A power socket stands on the flat top of a motor housing. This part covers it, holds it down and keeps water out.

Heights are from the top of the squeezed gasket; positions are from the midpoint between the two fixing screws.

- Socket body 11.2 wide x 15.4 long, up to height 10.1; above it a neck 9.4 x 15.2 up to 11.6, which must stay open to the plug from above
- Two M2.5 x 6 screws, heads 5 mm across, on 6 mm sealing washers, at 10.5 either side; their threads start 0.8 below the datum
- Gasket 1 mm thick when free, to be held at 0.8
- A plug and its cable may tug the socket upward with 50 N
- Room: 34 wide, 22 long, 15 high
- Surface at about 96 C, coolant mist, flame-retardant material required
- Yearly need: 10,000

With a pull of 50 N on the socket, the hood is a clamp as well as a cover. Its 1.5 mm roof has a window of 9.6 x 15.4 mm, which lets the neck through but catches the body's shoulders by 0.8 mm on each long side. That is about 25 mm² of contact, or 2 MPa. The window leaves a gap of 0.1 mm all round the neck, which would let coolant in, so the socket is bedded in sealant in the hood.

It is moulded in PA6-GF30 V0, which bears the heat. The mould parts at the rim, and 1 degree of draft lets core and cavity go. The room inside, the window and the screw pockets all lie in the line of draw, so no slides are needed.

The hood is 30 x 19 mm at the foot and 11.6 mm high, flush with the neck. Each sloping side has a pocket 6.4 mm wide, open outward, with a floor at 1.9 mm. So a 6 mm screw still reaches the housing's thread. Round feet 0.8 mm high under the screws meet the housing and set the gasket's squeeze.

The model, in FreeCAD:

```python
"""Power hood."""

import FreeCAD as App
import Part
from FreeCAD import Vector
from math import radians, tan

HOOD_GAP = 0.8
M25_CLEAR = 2.9
DRAFT = 1
HOOD_L = 19
HOOD_W = 30
HOOD_TOP_W = 12.5
HOOD_H = 11.6
HOOD_SKIRT = 1.5
HOOD_SCREW_X, HOOD_POCKET_R, HOOD_FLOOR = 10.5, 3.3, 1.9
HOOD_WALL, HOOD_FOOT_R = 1.5, 2.4
HOOD_SCREWS = [(side * HOOD_SCREW_X, 0) for side in (-1, 1)]
POWER_W = 11.2
POWER_NECK_W = 9.4
POWER_NECK_L = 15.2
POWER_PLAY = 0.1
POWER_SHOULDER = HOOD_H - HOOD_WALL


def lean(length, angle):
    """How far a face of that length leans at that draft."""
    return length * tan(radians(angle))


def drafted_box(length, width, height):
    """A box centred on the origin, standing on z = 0, its sides leaning in."""
    wires = []
    for z in (0, height):
        x, y = length / 2 - lean(z, DRAFT), width / 2 - lean(z, DRAFT)
        corners = [(-x, -y), (x, -y), (x, y), (-x, y), (-x, -y)]
        wires.append(Part.makePolygon([Vector(u, v, z) for u, v in corners]))
    return Part.makeLoft(wires, True, True)


def hood_block(wall=0):
    """The hood's outside, or with a wall the room in it."""
    w, top, h = HOOD_W / 2 - wall * 1.5, HOOD_TOP_W / 2 - wall / 2, HOOD_H - wall
    skirt = HOOD_SKIRT - wall / 2
    half = [(w, 0), (w - lean(skirt, DRAFT), skirt), (top, h)]
    points = half + [(-x, z) for x, z in half[::-1]] + half[:1]
    profile = Part.makePolygon([Vector(x, -HOOD_L, z) for x, z in points])
    block = Part.Face(profile).extrude(Vector(0, 2 * HOOD_L, 0))
    for height, r in ((skirt, 1), (h, 1.5)):
        block = block.makeFillet(r, [
            e for e in block.Edges
            if abs(e.CenterOfMass.y) < 0.01 and abs(e.CenterOfMass.z - height) < 0.01
        ])
    block = block.common(drafted_box(2 * HOOD_W, HOOD_L - 2 * wall, HOOD_H))
    if not wall:
        block = block.makeFillet(0.6, [
            e for e in block.Edges
            if abs(e.CenterOfMass.y) > HOOD_L / 2 - 0.5 and e.CenterOfMass.z > 0.1
        ])
    return block


def hood_slots(r, z=0):
    """A slot from each screw out through the side."""
    x, end = HOOD_SCREW_X, HOOD_SCREW_X + 10
    wires = []
    for rise in (0, HOOD_H):
        s, top = r + lean(rise, DRAFT), z + rise
        a, b = Vector(x, s, top), Vector(x, -s, top)
        c, d = Vector(end, -s, top), Vector(end, s, top)
        wires.append(Part.Wire([
            Part.Arc(a, Vector(x - s, 0, top), b).toShape(),
            Part.makeLine(b, c),
            Part.makeLine(c, d),
            Part.makeLine(d, a),
        ]))
    slot = Part.makeLoft(wires, True, True)
    return [slot, slot.rotated(Vector(0, 0, 0), Vector(0, 0, 1), 180)]


def hood_room():
    """The inside of the hood, with a square seat under the roof for the socket's shoulders."""
    room = hood_block(HOOD_WALL)
    for slot in hood_slots(HOOD_POCKET_R + 1.3):
        room = room.cut(slot)
    seat = drafted_box(
        POWER_W + 2 * (POWER_PLAY + lean(POWER_SHOULDER, DRAFT)),
        HOOD_L - 2 * HOOD_WALL,
        POWER_SHOULDER,
    )
    room = room.fuse(seat).removeSplitter()
    # the window for its neck
    neck_w, neck_l = POWER_NECK_W + 2 * POWER_PLAY, POWER_NECK_L + 2 * POWER_PLAY
    neck = Part.makeBox(neck_w, neck_l, HOOD_WALL, Vector(-neck_w / 2, -neck_l / 2, POWER_SHOULDER))
    neck = neck.makeFillet(1.5 + POWER_PLAY, [e for e in neck.Edges if e.BoundBox.ZLength > 1])
    return room.fuse(neck).removeSplitter()


hood = hood_block()
for x, y in HOOD_SCREWS:  # feet under the screws set the gasket's squeeze
    hood = hood.fuse(Part.makeCylinder(HOOD_FOOT_R, HOOD_GAP, Vector(x, y, -HOOD_GAP)))
hood = hood.removeSplitter().cut(hood_room())
for slot in hood_slots(HOOD_POCKET_R - 0.1, HOOD_FLOOR):
    hood = hood.cut(slot)
for x, y in HOOD_SCREWS:
    hood = hood.cut(Part.makeCylinder(M25_CLEAR / 2, HOOD_H + 2 * HOOD_GAP, Vector(x, y, -2 * HOOD_GAP)))

result = hood.removeSplitter()
Part.show(result)
```
